Preheated air rises at the middle of a wood stove's back wall and must be shared between two side channels, which feed jets above the fire. This part shares it out.

Datum: hearth z = 0, centreline x = 0, door face y = 0.

- Back wall's inner face: y = 496.65.
- The feed from below ends at z = 272; its inside spans x ±52, y 468 to 496.65.
- The side channels' walls stand at x = ±257. They are 94 mm high, from z = 272 to 366, with openings at y 465 to 490.7, z 289 to 349.
- A baffle board's rear edge reaches y = 458.5.
- Two brackets for firebricks are welded to the underside at x = ±106.
- The jets total 928 mm²; nothing here should throttle them.
- Airtight, in the firebox, above the bricks.

Quantity: 1,000 a year.

The back wall can serve as the fourth side, so the part is a plain channel, open to the rear. It is laser-cut from 3.04 mm S235 sheet, folded twice and welded to the wall along both flanges.

It is 514 mm long, to meet both side channels, and 94 mm high to match them. Its front face is at y = 459, half a millimetre behind the baffle. Inside it measures 87.9 × 34.6 mm, or 3,040 mm², over three times the jets' area, so both sides get nearly the same pressure.

The feed enters through a notch in the lower flange, 90 mm wide and 21.6 mm deep, which gives about 1,950 mm². The notch runs out at the flange's rear edge, where the back wall closes it, and it lies wholly within the feed's outline. The rest of the underside stays flat for the brackets.

The part in CadQuery (millimetres):

```python
"""Rear duct. y counts back from its front face and z up from its underside: the brief's y = 459 and z = 272."""

import cadquery as cq

GA11 = 3.04
QUARTER = 6.35
DEPTH = 503
WALL = QUARTER
IN_BACK = DEPTH - WALL
MOUTH_X = 257
DUCT_Y, DUCT_Z, DUCT_TOP, FEED_X = 459, 272, 366, 45

depth = IN_BACK - DUCT_Y
height = DUCT_TOP - DUCT_Z
inside_r = GA11
outside_r = inside_r + GA11

duct = (
    cq.Workplane("YZ")
    .moveTo(depth, 0)
    .lineTo(outside_r, 0)
    .tangentArcPoint((-outside_r, outside_r))
    .lineTo(0, height - outside_r)
    .tangentArcPoint((outside_r, outside_r))
    .lineTo(depth, height)
    .lineTo(depth, height - GA11)
    .lineTo(outside_r, height - GA11)
    .tangentArcPoint((-inside_r, -inside_r))
    .lineTo(GA11, outside_r)
    .tangentArcPoint((inside_r, -inside_r))
    .lineTo(depth, GA11)
    .close()
    .extrude(MOUTH_X, both=True)
)

# notch where the air comes in from the feed below
feed = (
    cq.Workplane("XY")
    .center(0, (16 + depth + 5) / 2)
    .rect(2 * FEED_X, depth + 5 - 16)
    .extrude(GA11)
    .edges("|Z")
    .fillet(3)
)

result = duct.cut(feed)
```
